This is the base of a round, rainproof counterweight housing on a flying camera dolly, 12 a year, carrying about 7.5 kg at up to 1.46 g. From its centre it meets a post with a 20.9 mm spigot and four M4 threads on a 14.5 mm radius, at 45° to the axes; braces with M4 threads at (0, ±54); weight stacks of 107.5 mm radius on M6 studs at (±45, ±72); a converter with M3 threads at (-60 ± 27, ±30); a circuit board on M2.5 spacers at (50 ± 19.5, ±29.5); and two M12 × 1.5 fibre sockets at (92, ±13). A thin cover, 237 mm inside, slips over it with six M3 screws 4 mm above the bottom edge and a 3.5 mm sponge cord for a seal, and must come off by hand.

The floor is a disc with a rim, so it is turned from a 6061 slug; at twelve a year a pressing or casting would need a tool. Its many holes follow on the mill and in a jig.

The plate is 6 mm thick, enough to sink the M6 stud heads flush in the underside and to hold the M12 threads. The rim rises to 14 mm and is bored to 216 mm, so it clears the weights by 0.5 mm all round.

At 236.4 mm across, the floor slips into the cover. A groove 4 mm wide and 232 mm at its floor leaves the cord 2.5 mm of room, squeezing it by nearly a third. The rim screws enter below that groove, outside the seal.

A tight cord holds the cover, so six notches, 3 mm deep in the bottom edge, bare the cover's rim for a thumb or lever. They sit midway between the screws.

The model, in build123d:

```python
"""Housing floor. The notches bare the cover's edge, for thumbs or a lever."""

import math
from typing import NamedTuple
from build123d import *

Z = Vector(0, 0, 1)
SIDES = (1, -1)
LOW = (Align.CENTER, Align.CENTER, Align.MIN)
PITCH = {2.5: 0.45, 3: 0.5, 4: 0.7, 5: 0.8, 6: 1, 8: 1.25, 12: 1.5}
CLEARANCE = {2.5: 2.9, 3: 3.4, 4: 4.5, 5: 5.5, 6: 6.6}
COUNTERBORE = {3: 6.2, 4: 7.5, 5: 9.2}
SINK_HEAD = 2.24  # ISO 10642 head, in screw diameters
DRILL_POINT = 0.3  # length of a 118 degree point, in diameters
LEAD_IN = 0.5
EDGE_BREAK = 0.3
SOCKET_PILOT = 21
SOCKET_SCREW_R = 14.5
BRACE_REACH = 54
FLOOR_D, FLOOR_T, FLOOR_RIM_H, FLOOR_RIM_IN, FLOOR_SEAL_AT, FLOOR_SEAL_D = 236.4, 6, 14, 216, 10, 232
FLOOR_GROOVE = (FLOOR_SEAL_AT - 2, FLOOR_SEAL_AT + 2)
RIM_SCREWS, RIM_SCREW_AT, THUMB_NOTCH_D, THUMB_NOTCH_DEPTH = 6, 4, 19.05, 3
WEIGHT_STUDS = (45, 72)
CONVERTER_AT, CONVERTER_SIZE = -60, (70, 76, 28)
POWER_BOARD_AT = 50
POWER_BOARD_SCREWS = (19.5, 29.5)
FIBRE_SOCKETS = [(92, s * 13) for s in SIDES]


class Drilling(NamedTuple):
    """A drilled hole: its mouth, its way in, and what follows the drill."""

    at: Vector
    along: Vector
    d: float
    depth: float
    tap: float = 0
    tap_depth: float = 0
    sink: float = 0
    bore: float = 0
    bore_depth: float = 0
    reamed: bool = False


def plain(at, along, d, depth, bore=0, bore_depth=0):
    return Drilling(Vector(at), Vector(along), d, depth, bore=bore, bore_depth=bore_depth)


def clear(at, along, size, depth, head=0):
    """Clearance for a screw; head: the depth of its counterbore."""
    return plain(at, along, CLEARANCE[size], depth, COUNTERBORE[size] if head else 0, head)


def sunk(at, along, size, depth):
    return clear(at, along, size, depth)._replace(sink=SINK_HEAD * size)


def tapped(at, along, size, depth, through=False):
    pitch = PITCH[size]
    return Drilling(Vector(at), Vector(along), size - pitch, depth + (0 if through else 3 * pitch), size, depth)


def section(points, plane=Plane.XZ):
    """A closed outline; a third number chamfers that corner."""
    with BuildSketch(plane) as sketch:
        Polygon(*chamfered(points), align=None)
    return sketch.sketch


def chamfered(points):
    corners = []
    for before, point, after in zip([points[-1], *points], points, [*points[1:], points[0]]):
        here = Vector(point[:2])
        ends = [here + (Vector(other[:2]) - here).normalized() * point[2] for other in (before, after)] if point[2:] else [here]
        corners += [(end.X, end.Y) for end in ends]
    return corners


def drill(holes):
    for hole in holes:
        r = hole.d / 2
        wall = [(r, hole.depth), (0, hole.depth + DRILL_POINT * hole.d), (0, 0)]
        if hole.tap:
            wall = [(hole.tap / 2, 0), (hole.tap / 2, hole.tap_depth), *[(r, hole.tap_depth)] * (hole.tap_depth < hole.depth), *wall]
        elif hole.sink:
            wall = [(hole.sink / 2, 0), (r, hole.sink / 2 - r), *wall]
        elif hole.bore:
            wall = [(hole.bore / 2, 0), (hole.bore / 2, hole.bore_depth), (r, hole.bore_depth), *wall]
        else:
            wall = [(r, 0), *wall]
        frame = Plane(hole.at, z_dir=hole.along)
        revolve(section(wall, Plane(hole.at, frame.x_dir, -frame.y_dir)), Axis(hole.at, hole.along), mode=Mode.SUBTRACT)


def polar(r, angle, z=0):
    return Vector(r * math.cos(math.radians(angle)), r * math.sin(math.radians(angle)), z)


def corners(x, y):
    return [(a * x, b * y) for a in SIDES for b in SIDES]


SOCKET_SCREWS = [polar(SOCKET_SCREW_R, 45 + 90 * k) for k in range(4)]
FLOOR_PROFILE = [
    (SOCKET_PILOT / 2, 0, LEAD_IN), (FLOOR_D / 2, 0, LEAD_IN), (FLOOR_D / 2, FLOOR_GROOVE[0]), (FLOOR_SEAL_D / 2, FLOOR_GROOVE[0]),
    (FLOOR_SEAL_D / 2, FLOOR_GROOVE[1]), (FLOOR_D / 2, FLOOR_GROOVE[1]), (FLOOR_D / 2, FLOOR_RIM_H, 0.8),
    (FLOOR_RIM_IN / 2, FLOOR_RIM_H, LEAD_IN), (FLOOR_RIM_IN / 2, FLOOR_T), (SOCKET_PILOT / 2, FLOOR_T),
]
RIM_WAYS = [polar(1, 360 * (k + 0.5) / RIM_SCREWS + 30) for k in range(RIM_SCREWS)]
CONVERTER_SCREWS = corners(CONVERTER_SIZE[0] / 2 - 8, CONVERTER_SIZE[1] / 2 - 8)
FLOOR_SOCKET_HOLES = [clear(at + Z * FLOOR_T, -Z, 4, FLOOR_T) for at in SOCKET_SCREWS]
FLOOR_BRACE_HOLES = [sunk((0, s * BRACE_REACH, FLOOR_T), -Z, 4, FLOOR_T) for s in SIDES]
FLOOR_STUD_HOLES = [sunk((*at, 0), Z, 6, FLOOR_T) for at in corners(*WEIGHT_STUDS)]
FLOOR_CONVERTER_HOLES = [sunk((CONVERTER_AT + x, y, 0), Z, 3, FLOOR_T) for x, y in CONVERTER_SCREWS]
FLOOR_BOARD_HOLES = [tapped((POWER_BOARD_AT + x, y, FLOOR_T), -Z, 2.5, FLOOR_T, through=True) for x, y in corners(*POWER_BOARD_SCREWS)]
FLOOR_FIBRE_HOLES = [tapped((*at, 0), Z, 12, FLOOR_T, through=True) for at in FIBRE_SOCKETS]
FLOOR_RIM_HOLES = [tapped(way * FLOOR_D / 2 + Z * RIM_SCREW_AT, -way, 3, 6) for way in RIM_WAYS]
FLOOR_HOLES = FLOOR_SOCKET_HOLES + FLOOR_BRACE_HOLES + FLOOR_STUD_HOLES + FLOOR_CONVERTER_HOLES + FLOOR_BOARD_HOLES + FLOOR_FIBRE_HOLES + FLOOR_RIM_HOLES
THUMB_NOTCHES = [polar(FLOOR_D / 2 + 2, 360 * (k + 0.5) / RIM_SCREWS) for k in range(RIM_SCREWS)]

with BuildPart() as floor:
    revolve(section(FLOOR_PROFILE), Axis.Z)
    with Locations(*THUMB_NOTCHES):
        Cylinder(THUMB_NOTCH_D / 2, THUMB_NOTCH_DEPTH, align=LOW, mode=Mode.SUBTRACT)
        Cone(THUMB_NOTCH_D / 2 + EDGE_BREAK, THUMB_NOTCH_D / 2, EDGE_BREAK, align=LOW, mode=Mode.SUBTRACT)
    drill(FLOOR_HOLES)

result = floor.part
```
